A small connecting part, one per robot, 3,000 a year: it ties the lower end of the cabin rim to the tower's floor plate. Measure from the floor under the robot's middle; x right, y rear, z up, mm.

The rim is a plastic moulding. Two of its screw bosses end at y = −199, at x = ±105, z = 288.5, and take 3.5 mm tapping screws driven from behind. The floor plate's top face is z = 278, with M4 threads at (±60, −187). A cabin liner lies above, its underside at z = 296.9. Allow for a hand pulling the rim forward with 100 N. The place is dry and hidden.

Two faces at right angles have to be joined, so I bend one strip of 1.5 mm DC01 steel into an L, after laser cutting. Zinc plating is enough for a hidden, dry place.

The upright leg is 17 high. It covers the bosses at 10.5 above the floor plate and ends 1.9 below the liner. The foot runs 20 rearward and takes the two M4 screws through 4.5 holes. The rim's screws pass through 4.2 holes.

At 240 long, the strip reaches past both outer bosses by 15. A pull of 100 N acting 10.5 above the foot gives 1,050 N mm. Averaged along the bend, whose section is 240 × 1.5² / 6 = 90 mm³, that is about 12 MPa.

The part in FreeCAD (millimetres):

```python
"""Frame angle."""

import math

import FreeCAD as App
import Part
from FreeCAD import Vector

FLOOR_Z = 278
SHEET_T = 1.5
FLANGE_H, FLANGE_HOLE = 17, 10.5
FRAME_BOSS_X, FRAME_BOSS_Y = 105, -199
UP = Vector(0, 0, 1)
AFT = Vector(0, 1, 0)
BOTH = (-1, 1)

FRAME_SEATS = [Vector(s * FRAME_BOSS_X, FRAME_BOSS_Y, FLOOR_Z + FLANGE_HOLE) for s in BOTH]
ANGLE_SEATS = [Vector(s * 60, FRAME_BOSS_Y + 12, FLOOR_Z + SHEET_T) for s in BOTH]


def through(sheet, seats, way, d, reach=6):
    """Cuts holes through a sheet that lies on either side of the seats."""
    return sheet.cut([Part.makeCylinder(d / 2, 2 * reach, seat - way * reach, way) for seat in seats])


def front_flange(z):
    """The flange that the cabin frame is screwed to; z is the face of its plate that it turns away from."""
    width = 2 * FRAME_BOSS_X + 30
    y, t = FRAME_BOSS_Y, SHEET_T
    bend = 2 * t  # outer radius, and the distance of the bend's centre from both outer faces

    def point(dy, dz):
        return Vector(-width / 2, y + dy, z + dz)

    def middle(radius):
        offset = bend - radius * math.sqrt(0.5)
        return point(offset, offset)

    section = Part.Wire([
        Part.makeLine(point(0, FLANGE_H), point(0, bend)),
        Part.Arc(point(0, bend), middle(bend), point(bend, 0)).toShape(),
        Part.makeLine(point(bend, 0), point(20, 0)),
        Part.makeLine(point(20, 0), point(20, t)),
        Part.makeLine(point(20, t), point(bend, t)),
        Part.Arc(point(bend, t), middle(bend - t), point(t, bend)).toShape(),
        Part.makeLine(point(t, bend), point(t, FLANGE_H)),
        Part.makeLine(point(t, FLANGE_H), point(0, FLANGE_H)),
    ])
    return Part.Face(section).extrude(Vector(width, 0, 0))


angle = front_flange(FLOOR_Z)
angle = through(angle, FRAME_SEATS, AFT, 4.2)
angle = through(angle, ANGLE_SEATS, UP, 4.5)

result = angle
Part.show(result)
```
